The upper part of a drone's leg is weakened by bolt holes just where a hard landing bends it most, and this piece strengthens it from inside. The leg is an aluminium tube, 20 mm outside and 18 mm inside. Measured down from its top end, M4 bolts cross it at 16 mm, in the hub's socket, and at 117.5 mm, where the tank hangs; both lie in the plane of bending. Further bolts cross the bore from 309.5 mm down and must stay free. At the tank's bolt the moment reaches 30 N m. Mass counts, since the craft flies. The legs are rinsed daily. 1,200 pieces are needed a year.

With 4.5 mm holes through its most stressed fibres, the bare leg has a section modulus of only 189 mm³ at the tank's bolt. 30 N m then gives about 160 MPa, before the peak at the hole's edge. A bonded inner tube with a 1.4 mm wall raises the modulus to 348 mm³ and brings the stress down to about 86 MPa.

The liner is 160 mm long, so it covers both bolts and runs 42.5 mm past the lower one. It stops well short of the next bolt.

It is sawn from 18 x 1.5 mm tube of 6061-T6, the stock size that nearly fits, and ground to 17.8 mm. That leaves 0.1 mm all round for the glue. The bore stays 15 mm. Two 4.5 mm cross holes, 42.5 and 144 mm from the lower end, are drilled in a jig to meet those of the leg. Anodising protects it from water that gets into the tube.

The model, in CadQuery:

```python
"""Leg liner. z runs up from its lower end; the leg's top end is at z = 160."""

import cadquery as cq

M3_CLEAR, M4_CLEAR = 3.4, 4.5
LEG_L = 505
TEE_STOP = 12.5
TEE_BOLT = 28
BRACE_S = 178
STAY_S = 400
CUP_L = 32
CUP_BOLT_S = TEE_STOP + LEG_L - CUP_L / 2
LINER_D, LINER_BORE, LINER_L = 17.8, 15, 160  # bonded into each leg's top, past the tank bolt

LEG_HOLES = [(s - TEE_STOP, d) for s, d in ((TEE_BOLT, M3_CLEAR), (BRACE_S, M3_CLEAR), (STAY_S, M4_CLEAR), (CUP_BOLT_S, M4_CLEAR))]
LINER_HOLES = [(s - LEG_L + LINER_L, d) for s, d in LEG_HOLES[2:]]

result = cq.Workplane("XY").circle(LINER_D / 2).circle(LINER_BORE / 2).extrude(LINER_L)
for z, hole in LINER_HOLES:
    result = result.cut(
        cq.Workplane("YZ").center(0, z).circle(hole / 2).extrude(LINER_D / 2 + 1, both=True)
    )
```
